We need the door over the three AA cells in the back of a toy robot. Children must not be able to open it without a tool, and nothing may get lost when a parent does.

Datum: centre of the opening, x across, y up, z inward from the outside face. The opening is 55.4 × 68.4 mm and 1.6 deep, with upper corners R1.7 and lower ones R3.2. A tongue 10.4 wide runs down from its lower edge and ends round about (0, −38.5). There the body has a recess 8.2 across to z 3.6, a clear hole of 2.9 to z 8.2, and a 2.15 pilot hole to z 13.2. Beyond the upper edge at y 34 lie two pockets at x ±19, each 5.6 wide, from z 1.5 to 3.5, ending at y 36. Below that edge they run on as notches in the opening's floor, equally wide, from y 30.7 and down to z 3.5.

The cells come up to z 2.0. Their springs push along y, so the door bears only the cells' 70 g. Indoor use; 100,000 a year.

The body offers two pockets at the top and one screw hole at the bottom, so the door hooks in, swings shut and takes a single screw. At this volume it is an ABS moulding, drawn square to its face.

The plate is 1.5 mm thick and 55 × 68 mm, which leaves 0.2 mm all round. Its inner face at z 1.6 clears the cells by 0.4 mm. Two hooks 5 mm wide reach 1.4 mm into the pockets. The remaining 0.6 mm leaves room for the gate, which sits on a hook's tip where no one sees it.

The screw's head sinks into a 5.4 mm well with its seat at z 2.4. The hole below is only 2.2 mm. A 2.6 mm screw with a 1.9 mm waist is driven through once, and its thread then cannot slip back out. When it leaves the pilot hole it hangs in the door. A shield raised by 0.8 mm decorates the outside.

The model, in CadQuery:

```python
"""Battery door."""

import cadquery as cq

DRAFT = 1.5
GATE_ROOM = 0.6
WELL_D = 5.4
CAPTIVE_D = 2.2
AA = dict(door=(27.5, 34), hooks=19, screw=38.5)
DOOR_T = 1.5
DOOR_TAB_W = 10
DOOR_SEAT = 2.4
HOOK_W = 5
HOOK_POCKET, HOOK_TIP_Z = 2, 2.6
HOOK_L = HOOK_POCKET - GATE_ROOM  # each door is gated on a hook's tip
DOOR_SHIELD = [(25.5, 32), (25.5, 2), (13, -30), (8, -32)]

cell = AA
x, edge = cell["door"]
at = (0, -cell["screw"])

# panel
panel = (
    cq.Sketch()
    .rect(2 * x, 2 * edge)
    .vertices(">Y").fillet(1.5)
    .reset()
    .vertices("<Y").fillet(3)
    .reset()
)
lid = (
    cq.Workplane("XY", origin=(0, 0, DOOR_T + 0.1))
    .placeSketch(panel)
    .extrude(-DOOR_T, taper=DRAFT)
)

# screw tab, running a little way into the panel
end = -cell["screw"] - DOOR_TAB_W / 2
root = -edge + 4
tab = (
    cq.Sketch()
    .rect(DOOR_TAB_W, root - end)
    .vertices("<Y").fillet(0.47 * (-edge - end))
    .reset()
)
lid = lid.union(
    cq.Workplane("XY", origin=(0, (root + end) / 2, DOOR_T + 0.1))
    .placeSketch(tab)
    .extrude(-DOOR_T, taper=DRAFT)
)

# raised shield
points = [(-px, py) for px, py in DOOR_SHIELD] + DOOR_SHIELD[::-1]
shield = (
    cq.Sketch()
    .polygon(points + points[:1])
    .vertices("not (>Y or <Y)").fillet(3)
    .reset()
    .vertices(">Y or <Y").fillet(1)
    .reset()
)
lid = lid.union(
    cq.Workplane("XY", origin=(0, 0, 0.5)).placeSketch(shield).extrude(-1.2, taper=30)
)

# screw boss
lid = lid.union(
    cq.Workplane("XY", origin=(*at, 1)).circle(WELL_D / 2 + 1.2).extrude(DOOR_SEAT + 0.2)
)

# hooks
hook = (
    cq.Workplane("YZ")
    .polyline([
        (edge - 2, DOOR_T + 0.1),
        (edge + HOOK_L, DOOR_T + 0.1),
        (edge + HOOK_L, HOOK_TIP_Z),
        (edge - 2, 3),
    ])
    .close()
    .extrude(HOOK_W / 2, both=True)
)
for s in (-1, 1):
    lid = lid.union(hook.translate((s * cell["hooks"], 0, 0)))

# screw well and captive hole
lid = lid.cut(
    cq.Workplane("XY", origin=(*at, DOOR_SEAT)).circle(WELL_D / 2).extrude(-DOOR_SEAT - 2)
)
lid = lid.cut(cq.Workplane("XY", origin=(*at, 0)).circle(CAPTIVE_D / 2).extrude(6))

result = lid
```
